A robot's column turns 165 degrees either side of its middle. Beyond that, a loose block must carry the blow from the column's stop pin into one of two rubber pads.

Measure from the turning axis and the deck. The hardened pin is 10 mm thick, on a radius of 67 mm, and its lower end passes 13 mm above the deck. The column's underside is at 21 mm. The block slides on the deck in a curved channel, between a flange of radius 57.5 mm and a wall of radius 75.5 mm. The pads are 12 mm high and centred on the pin's radius. Their faces lie 12 degrees either side of the channel's middle.

The pin should touch with its centre about 13 degrees from that middle, from either side. It pushes with up to 2.3 kN, and the block slides up to 15 mm. Clean room; 200 a year.

The block needs a low body for the pads and a taller finger for the pin. The body spans 24 degrees, filling the space between the pads, and is 12 mm high, so the pin passes 1 mm above it. Its radii of 59 and 75 mm leave it free to slide in the channel.

The finger rises to 20 mm and overlaps the pin by 7 mm. The column, 1 mm above, keeps the block captive and limits its tipping.

Each side of the finger has a hollow of 6 mm radius for the 5 mm radius pin. Contact pressure falls with the root of the relative radius: 30 mm here against 5 mm on a flat, so it is about 2.4 times lower. A hard stop may still leave a mark.

I mill it from 303 stainless, which cuts easily and needs no paint that could chip in a clean room.

The part in CadQuery (millimetres):

```python
"""Turn stop dog."""

import math
import cadquery as cq

TURN_STOP_R = 67
STOP_PAD_H = 12
DOG_W, DOG_FINGER_ANGLE, DOG_SEAT_ANGLE, DOG_SEAT_R, DOG_HEADROOM = 16, 10, 14, 6, 1
SIDES = (-1, 1)
TURN_STOP_DOG = 12  # from the stop's middle, half the dog takes so many degrees
TURN_STOP_ROOM = 21  # from the stop's floor to the arm above


def polar(r, angle, x=0, y=0):
    return x + r * math.cos(math.radians(angle)), y + r * math.sin(math.radians(angle))


def both_sides(points):
    return [(x, s * y) for x, y in points for s in SIDES]


def sector(inner, outer, half_angle):
    return (
        cq.Workplane("XY")
        .moveTo(*polar(inner, -half_angle))
        .lineTo(*polar(outer, -half_angle))
        .threePointArc((outer, 0), polar(outer, half_angle))
        .lineTo(*polar(inner, half_angle))
        .threePointArc((inner, 0), polar(inner, -half_angle))
        .close()
    )


inner, outer = TURN_STOP_R - DOG_W / 2, TURN_STOP_R + DOG_W / 2
finger_h = TURN_STOP_ROOM - DOG_HEADROOM

seats = (
    cq.Workplane("XY")
    .pushPoints(both_sides([polar(TURN_STOP_R, DOG_SEAT_ANGLE)]))
    .circle(DOG_SEAT_R)
    .extrude(finger_h)
)
finger = sector(inner, outer, DOG_FINGER_ANGLE).extrude(finger_h).cut(seats)
dog = sector(inner, outer, TURN_STOP_DOG).extrude(STOP_PAD_H).union(finger)

result = dog
```
